Six branch breakers sit in two columns of three in a panelboard's box. This part carries their outer ends and, under their inner ends, the insulating carrier of the live bars. It is fixed to the box's back for good.

Datum: the inside of the back, behind the middle of the six breakers. In mm:
- Breaker feet: seat 26.5 high, outer ends at x ±102.5. Hold-down clips have M4 screws at x ±114, y -50, 0 and 50, and reach x ±124.
- Carrier: 152 wide, from y -82.5 to 103.5. Its ribs, 25.3 high, must end level with the breakers' seat. Four M5 weld studs, set on this part at x ±67, y -55.5 and 74.5, hold it down.
- Locating pips on the back: 4.5 across, 0.7 high, at x ±58, y -62.5 and 108.5.
- The earth bar ends at y -125.5; the main's support starts at y 124.5.

Loads are the breakers' weight and a finger's push on their handles. Plan for 5,000 a year, indoors.

Both columns and the carrier must agree in height, so one piece of sheet carries all three. It is a channel with its two edges turned outward as rails, laser-cut, bent on the brake and spot-welded to the back.

The sheet is 1.2 mm steel. That lifts the carrier's ribs from 25.3 to 26.5 mm, level with the rails. The channel is 166.8 mm wide inside, so the carrier has 7.4 mm a side. The rails reach x ±125, under the whole clip, and each has three 5.4 mm holes for M4 clinch nuts, as 1.2 mm of steel is too thin for a good M4 thread.

At 200 mm long, the channel supports the full length of the carrier. Four holes of 4.7 mm drop over the pips and place it for welding. The pips are lower than the sheet is thick, so the carrier still lies flat.

The model, in OpenSCAD:

```openscad
// Mounting pan. Its two flanges are the rails on which the branch breakers' load ends are clipped.

$fn = 96;

SHEET = 1.2;  // enclosure steel
BEND = 1.2;   // its inside bend radius
PLAY = 0.2;   // on the diameter of moulded and punched pivots and seats
BRANCH_Z = 230.5;
PIP = 4.5;
PAN_PIPS = [for (x = [-58, 58], z = [168, 339]) [x, z]];
POLE_PITCH = 25;  // bolt-on branch breakers, 25 a pole
ROWS = 6;
RAIL_HIGH = 26.5;
PAN_W = 168;
PAN_OVER = 250;
PAN_BOTTOM = 146;
PAN_TOP = 346;
CLIP_X = 114;
CLINCH_HOLE = 5.4;
SIDES = [-1, 1];
eps = 0.01;

BREAKERS_Y = [for (k = [1 : 2 : ROWS]) (ROWS / 2 - k) * POLE_PITCH];
PAN_PATH = [
    [-PAN_OVER / 2, RAIL_HIGH - SHEET / 2],
    [-PAN_W / 2, RAIL_HIGH - SHEET / 2],
    [-PAN_W / 2, SHEET / 2],
    [PAN_W / 2, SHEET / 2],
    [PAN_W / 2, RAIL_HIGH - SHEET / 2],
    [PAN_OVER / 2, RAIL_HIGH - SHEET / 2]
];

function polar(start, length, angle) = start + length * [cos(angle), sin(angle)];

function bearing(a, b) = atan2(b[1] - a[1], b[0] - a[0]);

// An arc about the centre of a bend, from one way of the path to the next.
function bend_arc(point, before, turn, side, thickness, radius) =
    let (
        inward = sign(turn) * 90,
        centre = polar(point, (radius + thickness / 2) / cos(turn / 2), before + turn / 2 + inward),
        r = side * turn > 0 ? radius : radius + thickness,
        steps = ceil($fn * abs(turn) / 360)
    )
    [for (i = [0 : steps]) polar(centre, r, before - inward + turn * i / steps)];

// One edge of the strip: 1 is left of the path, -1 is right of it.
function band_edge(path, side, thickness, radius) =
    let (
        last = len(path) - 1,
        ways = [for (i = [0 : last - 1]) bearing(path[i], path[i + 1])]
    )
    [
        polar(path[0], side * thickness / 2, ways[0] + 90),
        for (i = [1 : last - 1])
            each bend_arc(path[i], ways[i - 1], ways[i] - ways[i - 1], side, thickness, radius),
        polar(path[last], side * thickness / 2, ways[last - 1] + 90)
    ];

// The section of a strip that is bent along a path, with that inside radius.
module band(path, thickness, radius) {
    left = band_edge(path, 1, thickness, radius);
    right = band_edge(path, -1, thickness, radius);
    polygon(concat(right, [for (i = [len(left) - 1 : -1 : 0]) left[i]]));
}

// Round holes through a sheet whose underside is at that level.
module holes(diameter, centres, level) {
    for (c = centres)
        translate([c[0], c[1], level - eps])
            cylinder(d = diameter, h = SHEET + 2 * eps);
}

module pan() {
    difference() {
        rotate([90, 0, 0])
            translate([0, 0, BRANCH_Z - PAN_TOP])
                linear_extrude(height = PAN_TOP - PAN_BOTTOM)
                    band(PAN_PATH, SHEET, BEND);

        holes(CLINCH_HOLE, [for (side = SIDES, y = BREAKERS_Y) [side * CLIP_X, y]], RAIL_HIGH - SHEET);
        holes(PIP + PLAY, [for (p = PAN_PIPS) [p[0], p[1] - BRANCH_Z]], 0);
    }
}

pan();
```
